A sheet hood covers the middle of a rotating brush. Two brackets must hold it to the beam behind the brush. 400 a year. Datum: the brush's axis; X forward, Z up; mm.

- Beam: upright face at x −109, from z −30 to 30. M5 screws come through it from behind at z 12 and −18 and stand out by 5.
- Hood's inner face: level at z 104.5 from x −56 to 41, then down at 39° for 59 mm. At the back it falls at 55°.
- Hood screws: M4, standing 4.5 inward, at x −14 on the level part and 32 down the front slope.
- Bristles turn at a radius of 95. Nothing may touch them.
- Load: a hand presses on the hood's front edge, 100 N a bracket.
- Spray and grit.

With the hood 5 mm higher than in the brief, 14.5 mm separate it from the bristles at the top. The strap takes 6 of them and its dip under the hand 4.5, which leaves too little for lock nuts on the inside, 5 mm high. The strap itself has to hold the threads. At 6 mm thick it takes all of the screws' length, no end stands out, and 8.5 mm remain to the bristles.

It is one strip, 32 mm wide, laser-cut from 5052 and folded with a 6 mm inside radius, which is tight at this thickness and needs a trial bend. It follows the hood's inner face from the front edge over the top and down the 55° slope, meets the beam at z 30 and runs down its face to z −27.

The hand's 100 N acts about 193 mm ahead of the strap's foot, so the upper M5 hole sees 19 N m. The section left there, 27 × 6, has 162 mm³, which gives about 120 MPa; 5052-H32 yields at 193.

Its height follows from its stiffness. With 576 mm⁴ and 70 GPa, the same 100 N makes a strap for a hood at z 104.5 dip about 4.3 mm above the brush's axis, where only 3.5 mm are free, so it touches the bristles. The hood's designer is therefore asked to let the hood sit 5 mm higher, with its level part at z 109.5 and its shape unchanged. The strap is drawn to suit: its upright part is longer by as much, its foot and M5 holes are where the beam needs them, and it dips about 4.5 of 8.5 mm.

CAD program (CadQuery, mm):

```python
"""Hood strap. X counts from 269 mm behind the brush's axis, Z from the axis."""

import math
from itertools import pairwise
import cadquery as cq

BEAM_X = (120, 160)
BEAM_HEIGHT = 60
BEAM_WALL = 3
BEAM_IN = BEAM_HEIGHT / 2 - BEAM_WALL
STRAP_WIDTH = 32
STRAP_SHEET = 6
STRAP_SCREWS = (-18, 12)  # heights on the beam's web
# The hood sits 5 mm higher than in the brief, so that the strap clears the bristles when a hand makes it dip
HOOD_UNDER, HOOD_X, HOOD_FRONT, HOOD_BACK = 109.5, (213, 310), (39, 59), (55, 50)  # a slope's angle and length
HOOD_SCREWS = (255, 32)  # along the top, down the front


def polar(r, degrees, centre=(0, 0)):
    return (centre[0] + r * math.cos(math.radians(degrees)), centre[1] + r * math.sin(math.radians(degrees)))


def left_of(path, thickness):
    """Corners of the far side of a folded sheet that lies to the left of path."""
    ways = [(cq.Vector(*b) - cq.Vector(*a)).normalized() for a, b in pairwise(path)]
    left = []
    for (x, y), a, b in zip(path, ways[:1] + ways, ways + ways[-1:]):
        scale = thickness / (1 + a.dot(b))
        left.append((x - (a.y + b.y) * scale, y + (a.x + b.x) * scale))
    return left


HOOD_KNEES = [(x, HOOD_UNDER) for x in HOOD_X]
HOOD_TIP = polar(HOOD_FRONT[1], -HOOD_FRONT[0], HOOD_KNEES[1])
HOOD_FIXINGS = [((HOOD_SCREWS[0], HOOD_UNDER), (0, 1)), (polar(HOOD_SCREWS[1], -HOOD_FRONT[0], HOOD_KNEES[1]), polar(1, 90 - HOOD_FRONT[0]))]  # point, way out
# point, way in, thread
STRAP_HOLES = [*[((x, 0, z), (-u, 0, -v), 4) for (x, z), (u, v) in HOOD_FIXINGS],
               *[((BEAM_X[1], 0, z), (1, 0, 0), 5) for z in STRAP_SCREWS]]

web = BEAM_X[1]
heel = (web, HOOD_UNDER - (HOOD_X[0] - web) * math.tan(math.radians(HOOD_BACK[0])))
outer = [HOOD_TIP, *HOOD_KNEES[::-1], heel, (web, -BEAM_IN)]
inner = left_of(outer, STRAP_SHEET)

strap = cq.Workplane("XZ").polyline(outer + inner[::-1]).close().extrude(STRAP_WIDTH / 2, both=True)

# Bends
for corners, radius in ((outer[1:-1], 2 * STRAP_SHEET), (inner[1:-1], STRAP_SHEET)):
    for x, z in corners:
        strap = strap.edges(cq.selectors.NearestToPointSelector((x, 0, z))).fillet(radius)

# Tapped holes
for at, along, size in STRAP_HOLES:
    strap = strap.cut(cq.Workplane(cq.Plane(origin=at, normal=along)).circle(size / 2).extrude(STRAP_SHEET + 2))

result = strap
```
